This part supports the fruit-carrying run of a narrow conveyor and ties the conveyor's two side plates together. The conveyor is an arm that people raise by hand, so weight counts.

- Datum: root drum axis, x toward the tip.
- Drums of 60 mm diameter at x = 0 and 1,900; the tip drum shifts 12 mm either way. The belt is 140 mm wide and 2 mm thick.
- Side plates: inner faces 160 mm apart, each with six 5.1 mm holes 10 mm above the axis, from x = 120 to 1,810 in steps of 338.
- A 16 mm axle crosses at x = 550, 8 mm above the axis. The arm rests on it, with a bending moment there of 80 N m, 180 N m in bumps.
- A 20 mm bar crosses at x = 62, on the axis.
- The belt's return run passes 30 mm below the axis.
- Rain and juice. 80 a year.

A channel does both jobs: its back is the slide for the belt and its legs meet the side plates. Stock aluminium channel, 160 x 40 x 3, only needs sawing and drilling in a jig, and weighs about 3.4 kg.

The back lies 29.5 mm above the axis, half a millimetre under the belt's natural line, so the belt sags onto it without being pushed up. The legs end 10.5 mm below the axis, 19.5 mm clear of the return run.

Length follows from what lies at the ends. It starts at x = 80, 8 mm after the cross bar, and stops at 1,850, 8 mm before the tip drum at its innermost.

The worst section is at the axle, where 16.25 mm holes weaken both legs. If the channel carried the moment alone, it would see about 45 MPa, and 100 MPa in a bump. The side plates share that. Six 5.1 mm holes in each leg match those in the plates.

The part in build123d (millimetres):

```python
"""Long arm bed. Drawn with z toward the tip, from its root end at x = 80, and y down from the top of its back, 29.5 above the drum's axis."""

from build123d import *

ARM_L = {"Long": 1900, "Middle": 1450, "Short": 1200}
ARM_IN = 80
ARM_T = 3
ARM_BED_X, ARM_BED_END, ARM_BED_H, ARM_BED_Z, RIVET_Z, RIVET_D = 80, 50, 40, 29.5, 10, 5
STRUT_POINT = (550, 8)
BAR_D = 16
X, Y, Z = Vector(1, 0, 0), Vector(0, 1, 0), Vector(0, 0, 1)
LOW = (Align.CENTER, Align.CENTER, Align.MIN)


def spaced(first, last, count):
    return [first + (last - first) * k / (count - 1) for k in range(count)]


def on(origin, z=Z, x=None):
    """A place with its z and x along these directions."""
    z = Vector(z)
    return Plane(origin, x_dir=x if x is not None else (Y if abs(z.X) > 0.9 else X), z_dir=z).location


def rivet_x(length):
    return [round(x) for x in spaced(ARM_BED_X + 40, length - ARM_BED_END - 40, length // 380 + 1)]


def outline(*corners, plane=Plane.XY):
    """A closed sketch through (x, y) or (x, y, corner radius)."""
    with BuildSketch(plane, mode=Mode.PRIVATE) as sketch:
        Polygon(*[c[:2] for c in corners], align=None)
        for x, y, radius in (c for c in corners if len(c) > 2):
            fillet(sketch.vertices().sort_by_distance((x, y))[0], radius)
    return sketch.sketch


def channel_section(w, h, wall):
    """Stock channel, its back on y = 0."""
    x = w / 2
    return outline((-x, 0), (x, 0), (x, h), (x - wall, h), (x - wall, wall), (wall - x, wall), (wall - x, h), (-x, h))


def rounds(points, d, length, place=Location(), mode=Mode.ADD):
    with Locations(*[place * Pos(x, y) for x, y in points]):
        Cylinder(d / 2, length, align=LOW, mode=mode)


def holes(points, d, depth=100, place=Location()):
    """Holes from the place's plane along its z."""
    rounds(points, d, depth, place, Mode.SUBTRACT)


length = ARM_L["Long"]

x = ARM_IN
across = on((-2 * x, 0, -ARM_BED_X), X)
with BuildPart() as bed:
    extrude(channel_section(2 * x, ARM_BED_H, ARM_T), length - ARM_BED_X - ARM_BED_END)
    holes([(ARM_BED_Z - RIVET_Z, u) for u in rivet_x(length)], RIVET_D + 0.1, 4 * x, across)
    holes([(ARM_BED_Z - STRUT_POINT[1], STRUT_POINT[0])], BAR_D + 0.25, 4 * x, across)

result = bed.part
```
